Design the upper contact of a 200 A outdoor fuse. It takes current from the fuse's domed cap to the line clamp and holds the cap in place.

Datum: the M8 fixing bolt's axis, on the forged palm's top face; x runs toward the insulator, z up.
- The palm has 5.3 mm locating holes at x = -9.5, y = ±7.5.
- The closed cap is a dome of 15 mm radius, centred at x = -95.7, z = -40.3. It swings in from the front and must lift the contact by itself.
- A coil spring, 24 mm outside and 19 inside, presses down over the cap with 88 N. A guide rivet with a 4 mm tail is staked in its centre.
- A hood above leaves 37 mm of width.
- An upright steel bracket has its rear face at x = 30, up to z = 68. The clamp's M8 carriage bolt crosses it at z = 53, its square neck (up to 8.6 mm) standing 1 mm proud.
- The contact end moves 2.5 mm up and down from its closed position.

One strip from cap to clamp avoids a current joint. It is 34 × 2 mm: 200 / 68 = 2.9 A/mm², and 4.0 beside the 9 mm bolt hole. The contact end flexes on about 82 mm of strip, and 2.5 mm of movement bends it to about 140 MPa. Soft copper would take a set, so it is age-hardened CuCr1Zr, stamped in a progressive die and silvered.

A conical dimple, 16.5 mm across its mouth and 4 deep, holds the dome on a ring. Its raised back fits inside the spring's 19 mm bore and centres it, and a 4.1 mm hole takes the rivet's tail. In front of the dimple the strip turns up as a ramp, which the arriving cap pushes aside.

The rear end turns up against the steel bracket, with a square 9 mm hole for the clamp bolt's neck. Two half-sheared pegs, 5 mm across and 1 high, locate the strip in the palm.

The part in CadQuery (millimetres):

```python
"""Contact leaf. One strip from the line clamp to the cap, which runs up the ramp at its tip and settles in the dimple."""

from math import sqrt, tan
import cadquery as cq

FOOT = cq.Location((0, 0, 47))
UPPER_INSERT_Z = 349.5
BOLT_X = -65
NECK_HOLE = 9
PEGS = [(-9.5, -7.5), (-9.5, 7.5)]
PEG_D = 5
UPPER = FOOT * cq.Location((BOLT_X, 0, UPPER_INSERT_Z))
TRUNNION_X, TRUNNION_Z = -129.5, -25
TRUNNION = FOOT * cq.Location((TRUNNION_X, 0, TRUNNION_Z))
KNEE = (-12, 35.5)
LEAN = 1.6
ARM_L = 27.5
ARM_Z = 27
HOLDER = TRUNNION * cq.Location((KNEE[0], 0, KNEE[1]), (0, LEAN, 0)) * cq.Location((-ARM_L, 0, -ARM_Z))
CAP_Z = 313
CAP_H = 27
CROWN_R = 15
CROWN = cq.Vector(*(HOLDER * cq.Location((0, 0, CAP_Z + CAP_H - CROWN_R))).toTuple()[0])  # centre of the domed tip
DIMPLE_D, DIMPLE_H, DIMPLE_HOLE = 8.5, 4, 4.1
SEAT_X, SEAT_Z = CROWN.x - BOLT_X, CROWN.z - UPPER.toTuple()[0][2] + sqrt(CROWN_R**2 - (DIMPLE_D / 2 + DIMPLE_H)**2)  # underside of the leaf
LEAF_T, LEAF_W, LEAF_R, LEAF_ROOT = 2, 34, 8, -21
HOOD_T = 1.5
HOOD_TOP = LEAF_T + HOOD_T
BAR_T = 4
UPPER_CLAMP = (28, 49.5)
TERMINAL_TOP = 64.5
TAIL_X = UPPER_CLAMP[0] + (BAR_T + LEAF_T) / 2
LEAF_PATH = [(TAIL_X, HOOD_TOP + TERMINAL_TOP), (TAIL_X, LEAF_T / 2), (LEAF_ROOT, LEAF_T / 2), (-72, SEAT_Z + LEAF_T / 2), (-115, SEAT_Z + LEAF_T / 2), (-130, -13)]


def band(path, thickness, radius):
    """The edge view of a strip that is bent along its middle line."""
    points = [cq.Vector(x, z, 0) for x, z in path]
    stations = [(points[0], (points[1] - points[0]).normalized())]
    for a, b, c in zip(points, points[1:], points[2:]):
        before, after = (b - a).normalized(), (c - b).normalized()
        setback = (radius + thickness / 2) * tan(before.getAngle(after) / 2)
        stations += [(b - before * setback, before), (b + after * setback, after)]
    stations.append((points[-1], (points[-1] - points[-2]).normalized()))

    left = [(p.x - d.y * thickness / 2, p.y + d.x * thickness / 2) for p, d in stations]
    right = [(p.x + d.y * thickness / 2, p.y - d.x * thickness / 2) for p, d in reversed(stations)]
    face = cq.Workplane("XZ").moveTo(*left[0])
    for side in (left, right):
        if side is right:
            face = face.lineTo(*side[0])
        for start, end in zip(side[1:-1:2], side[2:-1:2]):  # each bend
            face = face.lineTo(*start).tangentArcPoint(end, relative=False)
        face = face.lineTo(*side[-1])
    return face.close()


def bent_strip(path, thickness, radius, width, corner):
    """A bent strip whose four corners are rounded."""
    strip = band(path, thickness, radius).extrude(width / 2, both=True)
    corners = [(x, y, z) for x, z in (path[0], path[-1]) for y in (-width / 2, width / 2)]
    edges = [strip.edges(cq.selectors.NearestToPointSelector(c)).val() for c in corners]
    return strip.newObject(edges).fillet(corner)


def pegs(z, height, diameter=PEG_D):
    """The pair of locating pegs, from z upward, or downward if the height is negative."""
    return cq.Workplane("XY").workplane(offset=z).pushPoints(PEGS).circle(diameter / 2).extrude(height)


def dimple(z):
    """The cone of the dimple, from z upward."""
    return cq.Workplane(obj=cq.Solid.makeCone(DIMPLE_D / 2 + DIMPLE_H, DIMPLE_D / 2, DIMPLE_H, cq.Vector(SEAT_X, 0, z)))


neck = cq.Workplane("XY").box(NECK_HOLE, NECK_HOLE, NECK_HOLE)

leaf = (
    bent_strip(LEAF_PATH, LEAF_T, LEAF_R, LEAF_W, LEAF_W / 4)
    .union(dimple(SEAT_Z + LEAF_T))
    .cut(dimple(SEAT_Z))
    .cut(cq.Workplane("XY", origin=(SEAT_X, 0, SEAT_Z)).circle(DIMPLE_HOLE / 2).extrude(2 * DIMPLE_H))
    .cut(neck)
    .cut(neck.translate((TAIL_X, 0, HOOD_TOP + UPPER_CLAMP[1])))
    .union(pegs(0, -LEAF_T / 2))  # half-sheared
    .cut(pegs(LEAF_T, -LEAF_T / 2))
)

result = leaf
```
